Each finger drive has two short links, and both need a root that fixes them rigidly to the crank: 60 roots a year. Origin on the axis of a 4 mm square steel key, which sticks 4.2 mm out of the crank's flat side and has an M2 thread in its end. The link leaves at right angles to the key. Its shaft is a hardened 4 mm dowel pin that starts 5 mm from the key's axis. The link's far end is 32 mm from that axis, and one stiff finger loads it there with 59 N, square to both link and key. The root must not rock on the key. A fitting of the same length at the far end leaves 8 mm of the dowel bare between them. It is worn on the hand, so keep it small and free of sharp corners.

The link works as a bent lever, so its root has to grip both key and dowel without play. The socket is broached 4.1 mm square and 4.3 mm deep. It takes the full 4.2 mm of key, and epoxy fills the 0.05 mm on each face. An M2 screw through the outer side pulls the root against the crank.

The head is a 9 mm ball with two flats 6 mm apart, which leaves metal round the socket's corners and nothing sharp. It runs into a 5.8 mm shank that ends 12 mm from the axis, with a 7 mm deep seat for the dowel. Retaining compound holds the dowel. The outer rim of the shank's open end has a 0.3 mm chamfer, because a square edge there can scratch the hand.

The shank governs. At 6.5 mm from the key, even without help from the dowel, 59 × 25.5 / 14.7 = 102 MPa, well below yield for 6061-T6. Ball, shank and seat are round about one axis, so the piece is turned, then milled flat.

The part in build123d (millimetres):

```python
"""Link root. The crank's end of a link: its square socket opens toward -z."""

import math
from build123d import *

FINGER_LINK = 32
ROD_D = 4
ROD_L = 22
SLIP_FIT = 0.03  # of a pin in its reamed hole, for retaining compound
EDGE = 0.3  # lead-ins and broken edges
DOWEL_PILOT = 3.8
PILOT_RUN = 0.8
GLUE_LINE = 0.05  # epoxy fills it, on each face of the key
LOCK_HOLE = 2.3
KEY = 4
KEY_SOCKET = 4.3
KEY_PILOT = 4.8
END_D, END_W, END_L, END_NECK, END_SHANK, END_CONE = 9, 6, 12, 7, 5.8, 6.5
ROD_SEAT = (ROD_L - FINGER_LINK) / 2 + END_L
DOWN = (Align.CENTER, Align.CENTER, Align.MAX)
KEY_HOLE = KEY + 2 * GLUE_LINE
KEY_MOUTH = KEY_HOLE + 2 * EDGE
END_BALL_TO = math.sqrt(END_D ** 2 - END_NECK ** 2) / 2  # where a link end's ball meets its neck


def link_blank():
    """A ball with two flats, on a shank along +x that is reamed for the rod."""
    r, seat, pilot, floor = END_D / 2, (ROD_D + SLIP_FIT) / 2, DOWEL_PILOT / 2, END_L - ROD_SEAT
    with BuildPart() as blank:
        with BuildSketch():
            with BuildLine():
                Polyline((END_BALL_TO, END_NECK / 2), (END_CONE, END_SHANK / 2), (END_L - EDGE, END_SHANK / 2), (END_L, END_SHANK / 2 - EDGE), (END_L, seat + EDGE), (END_L - EDGE, seat), (floor, seat),
                         (floor, pilot), (floor - PILOT_RUN, pilot), (floor - PILOT_RUN - pilot * math.tan(math.radians(20)), 0), (-r, 0))
                ThreePointArc((-r, 0), (0, r), (END_BALL_TO, END_NECK / 2))
            make_face()
        revolve(axis=Axis.X)
        Box(4 * END_L, 2 * END_D, END_W, mode=Mode.INTERSECT)
    return blank.part


with BuildPart() as root:
    add(link_blank())
    with Locations(Plane.YX.offset(END_W / 2)):
        CounterSinkHole(KEY / 2, KEY_MOUTH / 2, KEY_PILOT, 90)
        Box(KEY_HOLE, KEY_HOLE, KEY_SOCKET, align=DOWN, mode=Mode.SUBTRACT)
    Hole(LOCK_HOLE / 2)

result = root.part
```
